Please design the former for a 24 V brake coil: 780 turns of 0.375 mm enamelled wire, about 0.41 mm over the enamel, dissipating 21 W. It insulates the winding from a steel yoke and is potted there with epoxy.

The yoke's groove is 60 mm inside, 84 mm outside and 18 mm deep. The wires leave at the floor of the groove, through a radial way 5 mm wide, and then turn forward into a sleeving of 4 mm. Nothing may stand out of the groove, as an armature closes over it. The former must survive winding tension and must not cut the enamel. 10,000 a year.

The winding needs about 780 × 0.41² = 131 mm². A groove 12 mm wide leaves little to spare, so the walls are thin: a barrel of 1.2 mm at the pole face, which the draft of its bore thins to 0.9 mm at the floor, and flanges that taper from 1.2 to 1.0 mm. The winding room is then 10.2 × 14.8 mm, or 151 mm².

Glass-filled, flame-retardant PBT is stiff enough at that thickness, and it moulds well. Two side jaws form the winding room.

The bobbin slides over the inner pole with 0.1 mm all round at the pole face and 0.4 mm at the floor. Outside it leaves 0.5 mm, and it is 17.2 mm high, so resin can run round it below the pole face.

Inside corners have a 0.6 mm radius, which is kind to the first layer of wire. A 4 mm slot in the flange at the floor reaches to 1.2 mm from the barrel and lets the leads out. The wire bends over the slot's edges under tension and could lose its enamel on square ones, so on the winding's side they have a radius of 0.3 mm. The gate sits on a flat sunk 0.6 mm below the rim, so its stub cannot touch the yoke.

The part in CadQuery (millimetres):

```python
"""Brake bobbin."""

import math
import cadquery as cq

GATE_SINK = 0.6
DRAFT = 1.5
COIL_ID = 60
COIL_D = 84
BOBBIN_H, BOBBIN_T, BOBBIN_PLAY, BOBBIN_R = 17.2, 1.2, 0.5, 0.6
SLEEVING_D = 4
SLOT_EDGE_R = 0.3


def slope(length, degrees):
    return length * math.tan(math.radians(degrees))


def half_section(*corners):
    """A profile to revolve about Z, from corners (radius, z) or (radius, z, fillet)."""
    outline = cq.Wire.makePolygon([cq.Vector(*corner[:2]) for corner in corners], close=True)
    section = cq.Sketch().face(outline)
    for r, z, radius in [corner for corner in corners if len(corner) == 3]:
        section.reset().vertices(cq.selectors.NearestToPointSelector((r, z, 0))).fillet(radius)
    return section.reset()


bore, barrel, rim, thin = COIL_ID / 2 + 0.1, COIL_ID / 2 + 0.1 + BOBBIN_T, COIL_D / 2 - BOBBIN_PLAY, BOBBIN_T - 0.2
bend = BOBBIN_R + BOBBIN_T

# the section is turned to keep the solid's seam away from the rounded edges of the lead slot
section_plane = cq.Plane(origin=(0, 0, 0), xDir=(0, -1, 0), normal=(-1, 0, 0))
bobbin = (
    cq.Workplane(section_plane)
    .placeSketch(half_section((bore + slope(BOBBIN_H, 1), 0, bend), (rim, 0), (rim, thin), (barrel, BOBBIN_T, BOBBIN_R),
                              (barrel, BOBBIN_H - BOBBIN_T, BOBBIN_R), (rim, BOBBIN_H - thin), (rim, BOBBIN_H),
                              (bore, BOBBIN_H, bend)))
    .revolve(360, (0, 0, 0), (0, 1, 0))
)

# a drafted flat sinks the gate's vestige below the rim, clear of the yoke
gate_flat = (
    cq.Workplane("XY", origin=(0, rim - GATE_SINK, 0))
    .polyline([(0, 0), (rim, -slope(rim, DRAFT)), (0, rim), (-rim, -slope(rim, DRAFT))])
    .close()
    .extrude(BOBBIN_H)
)

# slot for the leads
lead_slot = (
    cq.Workplane("XY", origin=(rim, 0, 0))
    .slot2D(2 * (rim - barrel - BOBBIN_T), SLEEVING_D)
    .extrude(2 * BOBBIN_T)
)

bobbin = bobbin.cut(gate_flat).cut(lead_slot)

# its edges on the winding's side are rounded, since the wire bends over them
result = bobbin.edges(
    cq.selectors.BoxSelector((barrel, -SLEEVING_D, thin), (rim, SLEEVING_D, 2 * BOBBIN_T))
).fillet(SLOT_EDGE_R)
```
